The back of a robot joint module ends in a round circuit board. Something must take the heads of the screws that close the module, and guard the board's rim as the module is pushed, back first, into its link.

Heights are from the board's outer face:

- Board: 57.8 mm across. Its rim needs 4 mm clear above it, kept by three spacer sleeves.
- Three M2 cap screws on a 53.75 mm circle, heads 3.8 mm across, pass through sleeves and board.
- Plugs stand within 18.5 mm of the axis and must stay reachable.
- Their wires, 2.2 mm thick, cross the rim with their centres at 8 mm, between two of the screws and over 4 mm clear of their heads.
- The link's bore is 58.6 mm.
- Quantity: 600 a year.

A flat ring can do all of this, so it is laser-cut from 1.52 mm 6061-T6 sheet, with the screw holes drilled in a jig. Sitting on 4 mm sleeves, its top is at 5.5 mm. The wires' undersides are at 6.9 mm, so they pass with 1.4 mm to spare. The screw heads reach 7.5 mm, so the wires must keep to their place between them.

The outside is 58.3 mm, 0.5 mm more than the board. The metal edge goes in first and takes the knock at the mouth of the link's bore, with 0.15 mm of play all round. It also holds the screw heads, which reach 57.55 mm across. A ring of the board's own 57.8 mm would take that knock too, but past the mouth it would not guard the board: each has 0.1 mm of play on the screws, so the board's rim could stand 0.2 mm proud and rub along the bore. The extra 0.25 mm all round covers that, and keeps the metal 0.05 mm proud at worst.

The 46 mm opening leaves the plugs free for fingers and a ring 6.15 mm wide. Tumbling takes off the cut edge, which wires may touch, and anodising finishes it.

The model, in CadQuery:

```python
"""Large module cover.

z = 0 is the ring's underside, 4 mm above the board's outer face. The z values in Module run from the module's output face.
"""

import cadquery as cq

COVER = 1.52
HEADER = (15, 5.5, 5)


class Module:
    def __init__(self, seat, stator, port):
        self.seat = seat  # the link's bore round the motor
        self.stator = stator
        self.port = port  # from the axis to the board's two ports

    body = property(lambda m: m.seat - 1.1)
    tie_circle = property(lambda m: (m.body + m.stator) / 2)


LARGE = Module(seat=58.6, stator=50, port=13)
CLEAR = {2: 2.2, 2.5: 2.9, 3: 3.4, 4: 4.5, 5: 5.5, 6: 6.6, 8: 9}

m = LARGE

cover = (
    cq.Workplane("XY")
    .circle(m.seat / 2 - 0.15)  # passes the link's bore, and stands proud of the board for all their play on the screws
    .circle(max(m.stator / 2 - 2, m.port + HEADER[1]))
    .extrude(COVER)
    .faces(">Z")
    .workplane(origin=(0, 0, COVER))
    .polarArray(m.tie_circle / 2, 60, 360, 3)
    .hole(CLEAR[2])
)

result = cover
```
